This piece holds a patient's thumb, up to 65 mm round at its end joint, against a bending strip that moves it. Measured back from the pocket's outer tip, the strip is 17 mm wide, lies along the middle of the thumb's back on the outside, is bonded on over its whole face with hot-melt film, and is sewn on at 1.7 and 36.9 mm; the glove's hand panel, 35 mm wide, joins at 49 mm. The end joint, 26 mm from the tip, bends by 70°, and a spastic thumb may pull with 17 N. Expect sweat and daily use, at 20,000 a year.

The back has to be flat for the strip and the palm side has to bulge for the thumb, so I make two pieces of 1.5 mm fabric. Both are cut with steel-rule dies, and the palm piece is then steamed to shape on a last. They are overlocked together only after the strip has been bonded and sewn to the open back; steam after that could soften the bond.

The pocket is 29 mm wide near its round tip and flares to 36 mm at the mouth, where it meets the 35 mm panel. At the end joint the room inside is about 28.6 mm wide under an arch 13 mm high. Even measured straight from edge to crown that is 67 mm round, so a 65 mm thumb goes in.

The sides are 49 mm long, to reach the panel. On the palm side the mouth runs on 9 mm further at its crown.

CAD program (CadQuery, mm):

```python
"""Thumb pocket, lying on its back. The origin is on the outside of the back at the pocket's tip; the pocket runs from there toward -y, and its palm side is up."""

import math
import cadquery as cq

length = 49  # of the pocket's sides
tip_w = 29
mouth_w = 36
height = 18
tongue = 9  # the crown of the mouth stands so much further back

POCKET_T, POCKET_NOSE, POCKET_RISE = 1.5, 12.5, 24  # wall; depth of the tip's round in plan and from the side
POCKET_FULLNESS, POCKET_RUN_OUT, SEAM_LAND = 0.85, 14, 0.4


def bulge(share):
    """Height of a pocket's arch, from 0 at the seam to 1 at the crown."""
    lowest = math.sqrt(1 - POCKET_FULLNESS**2)
    return (math.sqrt(1 - (POCKET_FULLNESS * (1 - min(share, 1))) ** 2) - lowest) / (1 - lowest)


def room_sections():
    """Of the room for the finger: y, half width and rise of its arch."""
    nose, run = POCKET_NOSE - POCKET_T, length + tongue + POCKET_RUN_OUT
    for s in (run * (k / 18) ** 2 for k in range(1, 19)):
        width = tip_w + (mouth_w - tip_w) * (s - nose) / (length - POCKET_NOSE)
        half = (width / 2 - POCKET_T) * math.sqrt(1 - (1 - min(s / nose, 1)) ** 2)
        yield -s - POCKET_T, half, (height - 2 * POCKET_T - SEAM_LAND) * bulge(s / POCKET_RISE) * (0.8 + 0.2 * s / (length + tongue))


def pocket_room():
    spring, spots = POCKET_T + SEAM_LAND, [math.sin(k / 6 * math.asin(POCKET_FULLNESS)) / POCKET_FULLNESS for k in range(6, -7, -1)]
    sections = []
    for y, half, rise in room_sections():
        crown = [(half * u, spring + rise * bulge(1 - abs(u))) for u in spots]
        section = (
            cq.Workplane("XZ", origin=(0, y, 0))
            .spline(crown, parameters=list(range(len(spots))))
            .lineTo(-half, POCKET_T)
            .lineTo(half, POCKET_T)
            .close()
        )
        sections.append(section.val())
    return cq.Workplane(obj=cq.Solid.makeLoft(sections))


lean = math.atan(tongue / (height - POCKET_T))
mouth = cq.Plane(origin=(0, -length, POCKET_T), xDir=(1, 0, 0), normal=(0, math.cos(lean), math.sin(lean)))
pocket = (
    pocket_room()
    .shell(POCKET_T, kind="arc")
    .intersect(cq.Workplane(mouth).rect(100, 200).extrude(100))
)

result = pocket
```
